Four small wooden boxes slide out sideways from a painted metal shelf, two to the left and two to the right. This part keeps them straight and sets how far they go in. One per product, 300 a year.

Positions on the shelf, x forward and y from its middle line:
- Boxes: 84 wide, 125 long, centred at x = 37 and x = 132, with inner ends at y = ±5 when shut. Their bottoms slide on the shelf itself.
- Two magnet blocks, 20 x 10 in plan, are to stand on this part at (37, 0) and (132, 0).
- A 1.5 mm lead comes through at (15, 0).
- Finger openings in the shelf at x = 37, 24 wide, from y = 55 to 125 either side, must stay open.
- The shelf's edge is at y = ±125 near x = 178.
- Side force from a crooked pull: about 10 N.

Separate rails would each need lining up on the shelf. One flat comb holds every distance by itself and needs only to be bonded down once. It is cut by water jet from 4 mm ABS sheet: plastic doesn't scratch the boxes' varnish, and the forces are small. A laser would melt the edges of ABS and give off hydrogen cyanide. The jet, about 1 mm across, leaves a radius of 0.5 mm in the inner corners, no more than a box's play, so the boxes still reach the spine.

A spine 10 mm wide runs along the middle. Its edges lie at y = ±5, so each box stops against it, and the magnet blocks fit its width exactly.

Three fences cross it, reaching to y = ±105, short of the shelf's edge so that they stay back from view. The outer two are 4 mm wide. The middle one is 10 mm and serves the boxes on both sides of it. Each box has 0.5 mm of play a side. The fences' ends are chamfered by 1 mm so that a box finds its way in.

The finger openings lie between fences and stay clear. A 4 mm hole in the spine passes the lead.

The part in build123d (millimetres):

```python
"""Box guide. A comb along the middle of the shelf, with a low fence beside each box."""

from build123d import *

LEAD_DROP_X = 15
TOUCH_LEAD = 4
BOX = (84, 125, 68)
BOX_X = (37, 132)
GUIDE_T, GUIDE_FENCE, GUIDE_REACH, GUIDE_PLAY = 4, 4, 105, 0.5
BOX_STOP = (20, 10, 14)


def between(x0, x1, width=400, mode=Mode.INTERSECT):
    with Locations(((x0 + x1) / 2, 0)):
        Rectangle(x1 - x0, width, mode=mode)


beside = BOX[0] / 2 + GUIDE_PLAY
aft, fore = BOX_X[0] - beside - GUIDE_FENCE, BOX_X[1] + beside + GUIDE_FENCE
with BuildPart() as guide:
    with BuildSketch() as comb:
        for x0, x1 in ((aft, aft + GUIDE_FENCE), (BOX_X[0] + beside, BOX_X[1] - beside), (fore - GUIDE_FENCE, fore)):
            between(x0, x1, 2 * GUIDE_REACH, Mode.ADD)
        between(aft, fore, BOX_STOP[1], Mode.ADD)
        chamfer(comb.vertices().filter_by(lambda v: abs(v.Y) > GUIDE_REACH - 1), 1)
        with Locations((LEAD_DROP_X, 0)):
            Circle(TOUCH_LEAD / 2, mode=Mode.SUBTRACT)
    extrude(amount=GUIDE_T)

result = guide.part
```
